A cable duct 2,970 mm long rides on a router's saddle. Its front and bottom exist as one open tray. Your piece closes the rest: 12 a year.

Measure from the duct's front face, its top, and the middle of its length. The finished duct is 130 mm deep and 250 mm high. Cross walls inside have screw holes under the top at x = ±645, ±1,110 and ±1,472 mm, 65 mm from the front. The four inner ones are frames, with openings of 96 x 216 mm for the cables. A valve box sits on top. It is held by 4.8 mm sheet screws at x = ±230 mm, 100 mm from the front, and sends a row of air tubes about 220 mm wide down between them, through a 300 x 40 mm window in its floor. A cable bundle about 80 mm wide enters from behind at x = 0, 49 mm below the top.

Fitters must reach the glands in the duct's front with the duct closed. These sit in pairs, 28 mm below the top, 62 and 66 mm to either side of x = ±270, ±810 and ±1,350 mm. Covers of 220 x 170 mm, with screws on 200 x 150 mm, are in stock. Chips fall on it all day.

Top and back belong in one piece. With it off, the tray is open from above and behind, so the cross walls and glands go in freely. The cables come after the lid and are threaded: all of them through the closed window in the back, and those for the outer glands through the frames too. Once cables and air tubes run through the lid, it can't be taken away without drawing them out.

It is 2 mm DC01 sheet, laser-cut and bent once to 130 x 250 mm, then powder-coated. One length of 2,970 mm leaves no joint for chips to enter.

- Six 7 mm holes in the top meet the cross walls. They are wide for 4.8 mm screws, because a long bent sheet never lands exactly.
- Two 3.8 mm holes at ±230 mm let the valve box's screws cut their own thread.
- A 300 x 40 mm window between them passes the air tubes. Its edge is bare sheet as drawn, which can chafe them. The valve box's floor, also 2 mm, lies flat on it, so push-on rubber edging for 4 mm, about 660 mm of it, must grip both sheets before the tubes go in.
- A 110 x 50 mm window in the back takes the cable bundle. A bare 2 mm edge would chafe the cables on a moving saddle, so push-on rubber edging for 2 mm sheet, about 300 mm of it, lines the window. It is pressed on after coating, before the cables are threaded. At some 3 mm a side, it leaves 104 mm for the 80 mm bundle.
- Six hand holes, 180 x 130 mm, lie behind the glands and lower. They begin 60 mm below the top, so a hand reaches in and some 30 mm up. The stock covers overlap them by 20 mm all round.

The model, in FreeCAD:

```python
"""Cable duct lid. Top and back of the duct. Its top lies on z = 0, with y from the duct's front. z runs down, so the lid is drawn upside down."""

import FreeCAD as App
import Part
from FreeCAD import Vector

SIDES = (-1, 1)


def grid(xs, ys):
    return [(x, y) for x in xs for y in ys]


def pair(half, middle=0):
    return (middle - half, middle + half)


def row(count, pitch, middle=0):
    return [middle + (k - (count - 1) / 2) * pitch for k in range(count)]


COVER_HOLE = 7  # for M5 and ST4.8 screws through bent covers
PILOT = 3.8
HAND_HOLE = (180, 130, 15)
HAND_SCREWS = grid(pair(100), pair(75))
SHEET = 2
GROUND_OFF = 0.5
X_GUIDE_BLOCK = (97, 60, 45)
PAD_T = 16 - GROUND_OFF
BEAM_Y = 980
HEAD_PITCH = 540
STATIONS = row(6, HEAD_PITCH)
SADDLE_BACK = BEAM_Y - PAD_T - X_GUIDE_BLOCK[2] + GROUND_OFF
DUCT_L = 2970
DUCT_D = 130
DUCT_H = 250
DUCT_WALLS = (645, 1110, 1472)
BOX_HOLD = grid(pair(230), (1020,))

# The sheets' outer faces; on the rear one the spots are x and z
TOP = App.Placement()
REAR = App.Placement(Vector(0, DUCT_D, 0), App.Rotation(Vector(1, 0, 0), 90))
CUT = 2 * SHEET  # to each side of the face


def holes(d, spots, face=TOP):
    return [
        Part.makeCylinder(d / 2, 2 * CUT, Vector(x, y, -CUT)).transformed(face.toMatrix())
        for x, y in spots
    ]


def shifted(spots, dx, dy):
    return [(x + dx, y + dy) for x, y in spots]


def window(w, h, r, spots, face=TOP):
    box = Part.makeBox(w, h, 2 * CUT, Vector(-w / 2, -h / 2, -CUT))
    block = box.makeFillet(r, [e for e in box.Edges if e.BoundBox.ZLength > CUT])
    return [block.translated(Vector(x, y, 0)).transformed(face.toMatrix()) for x, y in spots]


def round_bend(shape, r, y, z):
    """Round the edge that runs along x through y and z."""
    middle = Vector(0, y, z)
    return shape.makeFillet(r, [e for e in shape.Edges if e.CenterOfMass.distanceToPoint(middle) < 0.01])


def folded(length, depth, height, t):
    """Bent sheet, centred on x = 0; the inside radius is t."""
    block = Part.makeBox(length, depth, height, Vector(-length / 2, 0, 0))
    inside = Part.makeBox(length + 2, depth - t + 1, height, Vector(-length / 2 - 1, -1, t))
    sheet = block.cut(inside)
    sheet = round_bend(sheet, t, depth - t, t)
    return round_bend(sheet, 2 * t, depth, 0)


def hand_holes(spots):
    """Openings, with their covers' screw holes, in the rear sheet; the spots are x and z."""
    screws = [p for spot in spots for p in shifted(HAND_SCREWS, *spot)]
    return window(*HAND_HOLE, spots, REAR) + holes(PILOT, screws, REAR)


lid = folded(DUCT_L, DUCT_D, DUCT_H, SHEET)
cuts = holes(COVER_HOLE, [(s * x, DUCT_D / 2) for s in SIDES for x in DUCT_WALLS])
cuts += holes(PILOT, shifted(BOX_HOLD, 0, -SADDLE_BACK))
cuts += window(300, 40, 10, [(0, BOX_HOLD[0][1] - SADDLE_BACK)])  # air tubes come down from the valve box
cuts += window(110, 50, 10, [(0, 49)], REAR)  # the cable bundle comes in from behind, through push-on rubber edging
cuts += hand_holes(grid(STATIONS, (DUCT_H / 2,)))

result = lid.cut(cuts)
Part.show(result)
```
